A contest robot's front wheels are bought castor wheels, and its gearmotors have short shafts. This part carries one wheel on one shaft. The datum is the gearmotor's face.

- Shaft: 6 mm, with a flat, ending 21 mm from the face. A 3.1 mm cross hole goes through it 15 mm from the face.
- Keep clear of the gearmotor's boss, bracket and screw heads, which reach up to 6 mm from the face.
- Wheel: 125 mm diameter, with a plain 12 mm bore through a polypropylene hub, 24 mm across and 40 mm long. The tyre is 35 mm wide, centred on the hub.
- The wheel is held by a standard M12 nut, 10.8 mm high, and must come off with hand tools.
- Torque: 2.5 N m at stall, both ways.
- Load: 33 N across the wheel over a bump.
- Two a year, for one robot.

Every feature is round about one axis except the cross hole and the knurl, which is rolled on the lathe, so the axle is turned from aluminium bar, 77 mm long.

The inner 26 mm is 15 mm in diameter, with a 6.02 mm bore, 16 mm deep, that slips over the shaft. An M3 cross hole, 8.5 mm from the end, lines up with the hole in the shaft. A screw there carries the torque in double shear: 2500 N mm / 6 mm = 417 N at each side, or about 93 MPa on an M3 core. The shaft's flat alone would need a matching bore, which is harder to make.

The 26 mm length also sets the tyre's side 20 mm from the screw's axis, so a screwdriver gets in beside it.

The wheel seat is 12.05 mm, a press fit in the 12 mm bore, and the 15 mm shoulder stops the hub. A 9.4 mm relief separates the seat from the last 15 mm, which takes the M12 thread. The relief starts inside the hub, so the nut can clamp it fully.

A smooth seat wouldn't keep driving the wheel. The 0.05 mm press grips the polypropylene at about 2.6 MPa, good for some 3.7 N m when new at a friction of 0.2, but creep can take two thirds of that and leave 1.2 N m of the 2.5 needed; the nut's clamp on the same soft hub adds little. So the seat has a straight knurl of 0.8 mm pitch, 12 mm long, starting 2 mm from the shoulder and 12.4 mm over its ridges. They press their own grooves into the hub: 2500 N mm / 6.1 mm = 410 N on 48 ridges, each 12 mm long and 0.175 mm high, is about 4 MPa, where polypropylene yields at some 30 MPa. The wheel still draws off along the grooves.

CAD program (build123d, mm):

```python
"""Front axle. The origin is at its inner end, 6.5 mm out from the gearmotor's face; z points outward, to the wheel."""

from build123d import *

FRONT_D = 125
EDGE = 0.5  # chamfers and lead-ins
CROSS_HOLE_AT = 15
AXLE_START, AXLE_D, AXLE_HUB, SPIGOT_D = 6.5, 15, 26, 12
AXLE_BORE, AXLE_BORE_L, AXLE_DRILL, AXLE_DRILL_L, AXLE_SCREW_AT = 6.02, 16, 5.8, 17, CROSS_HOLE_AT - AXLE_START  # for the motor's 6 mm shaft
SEAT_D = 12.05  # a press fit in the wheel's 12 mm bore
NUT_ROOM = 11
THREAD_L = 15
RELIEF_L = 4
RELIEF_D = 9.4
KNURL_AT, KNURL_L, KNURL_D, KNURL_RIDGES = 2, 12, 12.4, 48  # straight, on the seat: from the shoulder, length, over the ridges
FRONT_WHEEL = dict(d=FRONT_D, width=35, tread=23, rim=74, lip=60, hub=40)
CUT = Mode.SUBTRACT


def section(*points):
    """A half section (radius, z) to revolve about z."""
    with BuildSketch(Plane.XZ) as sketch:
        Polygon(*points, align=None)
    return sketch.sketch


def axle_length(wheel):
    return AXLE_HUB + wheel["hub"] + NUT_ROOM


wheel = FRONT_WHEEL

end, hub, spigot, bore = axle_length(wheel), AXLE_D / 2, SPIGOT_D / 2, AXLE_BORE / 2
relief = end - THREAD_L
ridge = (KNURL_D - SEAT_D) / 2
with BuildPart() as part:
    revolve(section((bore + EDGE, 0), (hub - EDGE, 0), (hub, EDGE), (hub, AXLE_HUB - EDGE), (hub - EDGE, AXLE_HUB), (SEAT_D / 2, AXLE_HUB),
                    (SEAT_D / 2, relief - RELIEF_L - EDGE), (SEAT_D / 2 - EDGE, relief - RELIEF_L), (RELIEF_D / 2, relief - RELIEF_L), (RELIEF_D / 2, relief), (spigot, relief),
                    (spigot, end - 1.2), (spigot - 1.2, end), (0, end), (0, AXLE_DRILL_L), (AXLE_DRILL / 2, AXLE_DRILL_L), (AXLE_DRILL / 2, AXLE_BORE_L), (bore, AXLE_BORE_L), (bore, EDGE)), Axis.Z)
    with BuildSketch(Plane.XY.offset(AXLE_HUB + KNURL_AT)):  # the knurl's ridges, rooted in the seat, turn the wheel
        with PolarLocations(SEAT_D / 2, KNURL_RIDGES, start_angle=180 / KNURL_RIDGES):
            Polygon((-ridge, -2 * ridge), (ridge, 0), (-ridge, 2 * ridge), align=None)
    extrude(amount=KNURL_L)
    with Locations(Location((0, 0, AXLE_SCREW_AT), (0, 90, 0))):  # M3 through both walls, for the cross screw
        Cylinder(1.5, AXLE_D, mode=CUT)

result = part.part
```
